A ball nut has to push a slide's table through this bracket, with 500 N in work and 3.8 kN if the motor stalls, in either direction. With the screw's axis as datum, the table's underside is 20 above, the bed 24 below, and guide blocks stand at each side with 45 between them; four M5 screws come down through the table on a pattern 30 along by 38 across, centred 21 behind the nut's flange, and reach 9.5 below its underside. The nut has a 28 g6 body, 32 long behind its flange, and six M5 screws on a 38 circle at 0, 45, 135, 180, 225 and 315° from horizontal, reaching 10 past the flange; 300 brackets a year, for dry indoor use.

Width is the scarce dimension. The bracket is 44.6 wide, which leaves 0.2 to each guide block, and the screws at ±19 still have only 0.8 of wall outside their threads.

The two table screws nearer the flange also cross the nut's upper pair, whose centres lie 13.4 out, with about 0.6 between the threads. Moving the table's screws inward would thicken the outer wall but run them into that pair, so both thin walls stay.

It is milled from 6061-T6 bar. The flange face, the bore and the top are cut in one set-up, because they set the nut square to the table and at the right height. The 28 H7 bore pilots the nut, so its screws don't have to locate it.

The length of 42 covers the 32 mm body and leaves 6 from the table's screws to each end. The underside is 19 below the axis, 5 clear of the bed.

The model, in build123d:

```python
"""Nut housing."""

import math
from build123d import *

EDGE = 0.5  # broken edges and lead-in chamfers
PITCH = {3: 0.5, 4: 0.7, 5: 0.8, 6: 1.0}  # ISO metric coarse
DRILL_POINT = 140
BLOCK_TOP = 20
TOP_TAP = 11  # M5, for the table's screws
HOUSING_L, HOUSING_W, HOUSING_LOW, HOUSING_BEVEL = 42, 44.6, 19, 2  # between the guide blocks
HOUSING_HOLES = [(x, y) for x in (-15, 15) for y in (-19, 19)]
FLANGE_TAP = 11.5
NUT_D = 28
FLANGE_PCD = 38
FLANGE_ANGLES = (0, 45, 135, 180, 225, 315)
FLANGE_HOLES = [(FLANGE_PCD / 2 * math.cos(math.radians(a)), FLANGE_PCD / 2 * math.sin(math.radians(a))) for a in FLANGE_ANGLES]
DOWN = (Align.CENTER, Align.CENTER, Align.MAX)


def toward_motor(x, y=0, z=0):
    """A place whose z points along the screw to the end that takes the nut's flange, and whose y points up."""
    return Location(Plane((x, y, z), x_dir=(0, 1, 0), z_dir=(1, 0, 0)))


def toward_far(x, y=0, z=0):
    return Location(Plane((x, y, z), x_dir=(0, -1, 0), z_dir=(-1, 0, 0)))


def drilled_depth(d, tapped):
    """The tap drill runs two pitches past the thread."""
    return tapped + 2 * PITCH[d]


def blind_hole(d, depth, core, drilled):
    """What a drill, and the tap or reamer after it, take away below z = 0."""
    point = core / 2 / math.tan(math.radians(DRILL_POINT / 2))
    with BuildPart(mode=Mode.PRIVATE) as hole:
        with BuildSketch(Plane.XZ):
            Polygon((0, 0), (0, -drilled - point), (core / 2, -drilled), (core / 2, -depth), (d / 2, -depth), (d / 2, 0), align=None)
        revolve(axis=Axis.Z)
    return hole.part


def tapped_hole(d, depth):
    return blind_hole(d, depth, d - PITCH[d], drilled_depth(d, depth))


def lead_in(d):
    """The chamfer at the mouth of a bore that opens toward +z."""
    with BuildPart(mode=Mode.PRIVATE) as cone:
        Cone(d / 2 - EDGE, d / 2 + EDGE, 2 * EDGE, align=DOWN)
    return cone.part


def symmetric(half):
    """An outline from its right half."""
    return [*half, *[(-u, v) for u, v in reversed(half)]]


with BuildPart() as housing:
    with BuildSketch(Plane.YZ) as section:
        Polygon(*symmetric([(HOUSING_W / 2, -HOUSING_LOW), (HOUSING_W / 2, BLOCK_TOP)]), align=None)
        chamfer(section.vertices().group_by(Axis.Y)[0], HOUSING_BEVEL)
        Circle(NUT_D / 2, mode=Mode.SUBTRACT)  # H7: the pilot for the nut's g6 body
    extrude(amount=HOUSING_L / 2, both=True)
    with Locations(toward_motor(HOUSING_L / 2), toward_far(-HOUSING_L / 2)):
        add(lead_in(NUT_D), mode=Mode.SUBTRACT)
    with Locations(*[(x, y, BLOCK_TOP) for x, y in HOUSING_HOLES]):
        add(tapped_hole(5, TOP_TAP), mode=Mode.SUBTRACT)
    with Locations(*[toward_motor(HOUSING_L / 2, y, z) for y, z in FLANGE_HOLES]):
        add(tapped_hole(5, FLANGE_TAP), mode=Mode.SUBTRACT)

result = housing.part
```
